We need the sheet that makes up an 80 mm stator stack of a two-phase stepper motor. A motor takes 159 of them, so 3.18 million a year. The 160th, at the stack's front end, is a separate part, also 0.5 mm thick and pierced to take the last sheet's pegs.

All positions are from the shaft's axis. Inside turns a rotor of Ø51.8 mm with 50 teeth, 1.2 mm wide at the tip, with 0.1 mm of air all round. Eight coils, 45° apart, each have 33 turns of 1.04 mm wire in layers of up to eight wire places at 1.06 mm pitch. A needle lays them from the bore. Film 0.25 mm thick lines each slot, and a flat strip 6 × 1.5 mm closes its mouth from inside.

The stack is also the motor's outside: 86 mm square, no housing. M6 bolts on a 70 mm square need Ø12 mm clear along the corners. Four M4 screws pass at (38, −24) mm, repeated every 90°. Flux alternates at up to 500 Hz. The stack reacts 8.5 N·m, and its sheets must hold together until the screws clamp them.

At 500 Hz solid iron would overheat, so the sheet is 0.5 mm electrical steel, stamped in a progressive die.

Each pole carries six teeth with 1.2 mm tips, 7.2 mm of tooth in all. An 11 mm neck behind them is not the bottleneck. Its flux splits both ways into a yoke about 5 mm deep, so the slot floor lies 38 mm from the axis. The neck is 9 mm long, and eight wires at 1.06 mm pitch take 8.5 mm.

The teeth stand 7° apart against the rotor's 7.2°. This cuts the harmonic behind the detent torque to about 0.4 and costs roughly 4% of the useful torque. It also leaves a 3.3 mm slot mouth for the needle. The shoes' backs lie square to the slot, as a seat for the closing strip.

Corner recesses of 14 mm with a 6 mm inside radius give each bolt its Ø12 mm. Eight half-sheared pegs, Ø2.5 × 0.3 mm, lock sheet to sheet. They sit behind the necks, where the iron is widest.

The model, in CadQuery:

```python
"""Stator lamination."""

from math import cos, radians, sin
import cadquery as cq

FRAME = 86
CORNER_RECESS, RECESS_RADIUS, EDGE_RADIUS = 14, 6, 3
TIE_AT, TIE_HOLE = (38, 24), 4.5
SHEET = 0.5
GROOVE_SPACING, GROOVE_WIDTH, GROOVE_DEPTH = 36, 2.5, 0.3
POLES, POLE_TEETH, POLE_TOOTH_PITCH = 8, 6, 7
BORE_D, TOOTH_TIP, TOOTH_LAND, TOOTH_DEPTH = 52, 1.2, 0.35, 1.3
GAP_FLOOR, GAP_RADIUS = 0.8, 0.25
NECK_WIDTH, NECK_FROM, SLOT_FLOOR, SLOT_RADIUS = 11, 29, 38, 1
DIMPLE_D, DIMPLE_HEIGHT, STATOR_DIMPLE_CIRCLE = 2.5, 0.3, 39.5


def turned(point, degrees):
    """A point of the cross-section, turned about the shaft."""
    c, s = cos(radians(degrees)), sin(radians(degrees))
    return (point[0] * c - point[1] * s, point[0] * s + point[1] * c)


POLE_ANGLES = [k * 360 / POLES for k in range(POLES)]
HALF_POLE = 180 / POLES
TIE_POINTS = [turned(TIE_AT, 90 * k) for k in range(4)]
MIRRORED_TIE_POINTS = [(x, -y) for x, y in TIE_POINTS]
SHOE_BACK = turned((NECK_FROM, NECK_WIDTH / 2), -HALF_POLE)[0]  # the shoes' backs lie square to the slot, as a seat for its wedge
STATOR_DIMPLE_POINTS = [turned((STATOR_DIMPLE_CIRCLE, 0), angle) for angle in POLE_ANGLES]
STATOR_GAP_ANGLES = [angle + (k + 1 - POLE_TEETH / 2) * POLE_TOOTH_PITCH for angle in POLE_ANGLES for k in range(POLE_TEETH - 1)]


def frame_corners():
    """Corners (x, y, radius) of the square frame with its four recesses."""
    side, step = FRAME / 2, FRAME / 2 - CORNER_RECESS
    quarter = [(side, step, EDGE_RADIUS), (step, step, RECESS_RADIUS), (step, side, EDGE_RADIUS)]
    return [(*turned((x, y), 90 * k), radius) for k in range(4) for x, y, radius in quarter]


def stator_corners():
    """The frame, with two shallow guide grooves in its top and two in its bottom."""
    side, floor = FRAME / 2, FRAME / 2 - GROOVE_DEPTH
    groove = [(GROOVE_WIDTH / 2, side, 0), (GROOVE_WIDTH / 2 - GROOVE_DEPTH, floor, 0),
              (GROOVE_DEPTH - GROOVE_WIDTH / 2, floor, 0), (-GROOVE_WIDTH / 2, side, 0)]
    top = [(way * GROOVE_SPACING / 2 + x, y, radius) for way in (1, -1) for x, y, radius in groove]
    half = frame_corners()[:3] + top + frame_corners()[3:6]
    return half + [(-x, -y, radius) for x, y, radius in half]


def slot_corners():
    """One winding slot about the x axis, from its mouth round to its mouth."""
    last_tooth = (POLE_TEETH - 1) / 2 * POLE_TOOTH_PITCH
    lean = radians(HALF_POLE - last_tooth)
    shoe_tip = (SHOE_BACK - TOOTH_TIP / 2 * sin(lean)) / cos(lean)
    flank = [(*turned((BORE_D / 2 - 1, TOOTH_TIP / 2), last_tooth), 0),
             (*turned((shoe_tip, TOOTH_TIP / 2), last_tooth), GAP_RADIUS),
             (NECK_FROM, NECK_WIDTH / 2, SLOT_RADIUS), (SLOT_FLOOR, NECK_WIDTH / 2, SLOT_RADIUS)]
    lower = [(*turned((u, t), -HALF_POLE), radius) for u, t, radius in flank]
    apex = (SLOT_FLOOR / cos(radians(HALF_POLE)), 0, SLOT_RADIUS)
    return lower + [apex] + [(x, -y, radius) for x, y, radius in reversed(lower)]


def gap_corners(diameter, pitch, way, past=1):
    """The gap between two teeth, about the x axis, from past their tips; way is 1 in a bore and -1 on a rim."""
    tip = diameter / 2
    half = (radians(pitch) * tip - TOOTH_TIP) / 2
    lower = [(tip - way * past, -half, 0), (tip + way * TOOTH_LAND, -half, 0), (tip + way * TOOTH_DEPTH, -GAP_FLOOR / 2, GAP_RADIUS)]
    return (lower + [(x, -y, radius) for x, y, radius in reversed(lower)])[::way]


def outline(corners):
    """A sheet-thick blank through corners (x, y, radius)."""
    blank = cq.Workplane("XY").polyline([(x, y) for x, y, _ in corners]).close().extrude(SHEET)
    for size in sorted({radius for _, _, radius in corners if radius}):
        spots = [cq.Vector(x, y, SHEET / 2) for x, y, radius in corners if radius == size]
        blank = (
            blank.edges("|Z")
            .filter(lambda e: any((e.Center() - spot).Length < 1e-4 for spot in spots))
            .fillet(size)
        )
    return blank


def around(blank, angles):
    """Copies of a blank, turned about the shaft."""
    shape = blank.val()
    turns = [cq.Location((0, 0, 0), (0, 0, 1), angle) for angle in angles]
    return cq.Workplane("XY").newObject([shape.moved(turn) for turn in turns])


bore = cq.Workplane("XY").circle(BORE_D / 2).extrude(SHEET)
slots = around(outline(slot_corners()), [angle + HALF_POLE for angle in POLE_ANGLES])
gaps = around(outline(gap_corners(BORE_D, POLE_TOOTH_PITCH, 1)), STATOR_GAP_ANGLES)
tie_holes = (
    cq.Workplane("XY")
    .pushPoints(TIE_POINTS + MIRRORED_TIE_POINTS)
    .circle(TIE_HOLE / 2)
    .extrude(SHEET)
)

dimples = cq.Workplane("XY").pushPoints(STATOR_DIMPLE_POINTS).circle(DIMPLE_D / 2).extrude(DIMPLE_HEIGHT)

result = (
    outline(stator_corners())
    .cut(bore)
    .cut(slots)
    .cut(gaps)
    .cut(tie_holes)
    .cut(dimples)
    .union(dimples.translate((0, 0, SHEET)))
)
```
